- Holds a small depth camera beside a robot's gripper, so that it sees the cup between the fingers.
- Datum: tool axis and flange face. "Out" is sideways from the axis, "up" is away from the flange.
- Gripper: a flat side face with two M3 threads, 6 mm deep, at 4 and 20 mm out, 30 mm up. The gripper ends 29 mm out.
- Camera: 60 g, 70 x 18 mm seen from this side, with two M3 threads, 6 mm deep, 40 mm apart along its middle. Its centre sits 70 mm out and 50 mm up, tilted 25° to look toward the axis.
- Both mounting faces lie in one plane.
- Moves with the hand; splashed and wiped.
- One per station, 60 a year.

Since both faces lie in one plane, a flat plate joins them and the tilt costs nothing: it is only where the holes are. The camera's two holes fall at 51.9 mm out, 41.5 mm up, and at 88.1 mm out, 58.5 mm up. No fold means no angle error from bending.

The plate is 3 mm aluminium 6061, laser cut, tumbled to take off the edges and anodised against juice. A 60 g camera 70 mm out weighs 0.6 N, so stiffness isn't a worry. With M3 x 8 screws, 3 mm of plate leaves 5 mm in the 6 mm threads.

The outline runs round the end holes on 7 mm radii, with a 10 mm radius below the middle and a hollow of 60 mm radius along the upper edge. All four holes are 3.4 mm.

The part in CadQuery (millimetres):

```python
"""Camera bracket. y is out from the tool axis and z is up from the flange face; x = 0 is the mounting plane, 17 mm beside the tool axis."""

import math
import cadquery as cq

CAMERA_SCREWS = [(4, 30), (20, 30)]
CAMERA_HOLES = [(-20, 0), (20, 0)]
CAMERA_AT = (70, 50)
CAMERA_TILT = 25


def tangent_outline(plane, circles):
    """The outline that runs anticlockwise from circle to circle (x, y, radius) on their tangents; a negative radius is a hollow."""
    normals = [math.atan2(b[1] - a[1], b[0] - a[0]) - math.acos((a[2] - b[2]) / math.dist(a[:2], b[:2])) for a, b in zip(circles, circles[1:] + circles[:1])]
    on = lambda c, angle: (c[0] + c[2] * math.cos(angle), c[1] + c[2] * math.sin(angle))
    outline = plane.moveTo(*on(circles[0], normals[-1]))
    for k, circle in enumerate(circles):
        came, goes = normals[k - 1], normals[k]
        sweep = (goes - came) % math.tau - (math.tau if circle[2] < 0 else 0)
        outline = outline.threePointArc(on(circle, came + sweep / 2), on(circle, goes))
        outline = outline.lineTo(*on(circles[(k + 1) % len(circles)], goes))
    return outline.close()


CAMERA_PLACE = cq.Location((0, *CAMERA_AT), (1, 0, 0), CAMERA_TILT)
BRACKET_HOLES = [(CAMERA_PLACE * cq.Location((0, *p))).toTuple()[0][1:] for p in CAMERA_HOLES]

bracket = (
    tangent_outline(
        cq.Workplane("YZ", origin=(-3, 0, 0)),
        [(*CAMERA_SCREWS[0], 7), (38, 33, 10), (*BRACKET_HOLES[1], 7), (22, 104, -60)],
    )
    .pushPoints(CAMERA_SCREWS + BRACKET_HOLES)
    .circle(3.4 / 2)
    .extrude(3)
)

result = bracket
```
